A corrugated conduit, 28.5 mm across its crests and 21 mm inside, stands in a steel neck on a robot's base. Something must keep it from being pulled out, yet let it turn as the arm swings. It has to come off by hand, without tools, when the wiring is serviced.

The neck is 35 mm across, with a 28.5 mm bore. Two straight slots, 2 mm high, cut into it from opposite sides. Their floors are parallel and 25 mm apart, so they break into the bore. There is free access from behind, along the slots. The arm's underside sweeps past 3 mm above the slots' middle, so nothing may stand higher than that.

The robot runs indoors for years, and the part must not rust or drop off when the conduit shakes. One per robot, 600 a year.

A U of spring wire does this in one piece. Its legs lie in the two slots and reach into a corrugation, which holds the conduit lengthways but leaves it free to turn.

Wire of 1.6 mm fits the 2 mm slots. The legs are 25 mm apart inside, so each stands 14.25 − 12.5 = 1.75 mm into the bore. The clip is bent in one plane and rises only 0.8 mm above the slots' middle, which leaves 2.2 mm under the arm.

The legs end in hooks turned inward by 30°, which close round the far side of the neck. To pass it, each leg springs out by about 1.5 mm. As a 36 mm cantilever it then needs some 6 N and sees about 540 MPa. Stainless spring steel 301 bears that and doesn't rust. The bends of the U and the hooks have an 8 mm radius, so the wire isn't overstrained in forming.

Each hook then turns outward again, by 30° to the leg, with a 3 mm bend, which this wire still takes. Halfway across, the hooks drop into the bore where the slots break into it. Plain inturned ends would catch there behind its far wall, 0.5 mm inside the slots' floors, and the clip couldn't simply be pushed on. The outturned ends stand 1.1 mm outside the floors and ride over that edge.

CAD program (CadQuery, mm):

```python
"""Conduit clip."""

import math
import cadquery as cq


def polar(radius, angle):
    return radius * math.cos(math.radians(angle)), radius * math.sin(math.radians(angle))


GUARD_D = 35
CLIP_WIRE, CLIP_SPAN, CLIP_BEND, CLIP_KNEE, CLIP_HOOK, CLIP_HOOK_ANGLE = 1.6, 25, 8, 14.5, 2.25, 30
CLIP_END, CLIP_END_BEND = 4.3, 3  # each hook's outturned end, which rides over the far edge of the bore
CLIP_LEG_Y = (CLIP_SPAN + CLIP_WIRE) / 2
CLIP_BACK_X = -(GUARD_D + CLIP_WIRE) / 2
CLIP_TIP = cq.Vector(CLIP_KNEE, CLIP_LEG_Y) + cq.Vector(*polar(CLIP_HOOK, -CLIP_HOOK_ANGLE))

# where the knee's bend meets the leg and the hook
knee_setback = CLIP_BEND * math.tan(math.radians(CLIP_HOOK_ANGLE / 2))
knee_x = CLIP_KNEE - knee_setback
hook = cq.Vector(CLIP_KNEE, CLIP_LEG_Y) + cq.Vector(*polar(knee_setback, -CLIP_HOOK_ANGLE))

# the outturned ends
bend = CLIP_TIP + cq.Vector(2 * CLIP_END_BEND * math.sin(math.radians(CLIP_HOOK_ANGLE)), 0)
end = bend + cq.Vector(*polar(CLIP_END, CLIP_HOOK_ANGLE))

middle = (
    cq.Workplane("XY")
    .moveTo(end.x, -end.y)
    .lineTo(bend.x, -bend.y)
    .tangentArcPoint((CLIP_TIP.x, -CLIP_TIP.y), relative=False)
    .lineTo(hook.x, -hook.y)
    .tangentArcPoint((knee_x, -CLIP_LEG_Y), relative=False)
    .lineTo(CLIP_BACK_X + CLIP_BEND, -CLIP_LEG_Y)
    .tangentArcPoint((CLIP_BACK_X, -CLIP_LEG_Y + CLIP_BEND), relative=False)
    .lineTo(CLIP_BACK_X, CLIP_LEG_Y - CLIP_BEND)
    .tangentArcPoint((CLIP_BACK_X + CLIP_BEND, CLIP_LEG_Y), relative=False)
    .lineTo(knee_x, CLIP_LEG_Y)
    .tangentArcPoint((hook.x, hook.y), relative=False)
    .lineTo(CLIP_TIP.x, CLIP_TIP.y)
    .tangentArcPoint((bend.x, bend.y), relative=False)
    .lineTo(end.x, end.y)
    .wire()
)

clip = (
    cq.Workplane(
        cq.Plane(
            origin=(end.x, -end.y, 0),
            xDir=(0, 0, 1),
            normal=(*polar(1, 180 - CLIP_HOOK_ANGLE), 0),
        )
    )
    .circle(CLIP_WIRE / 2)
    .sweep(middle)
)

result = clip
```
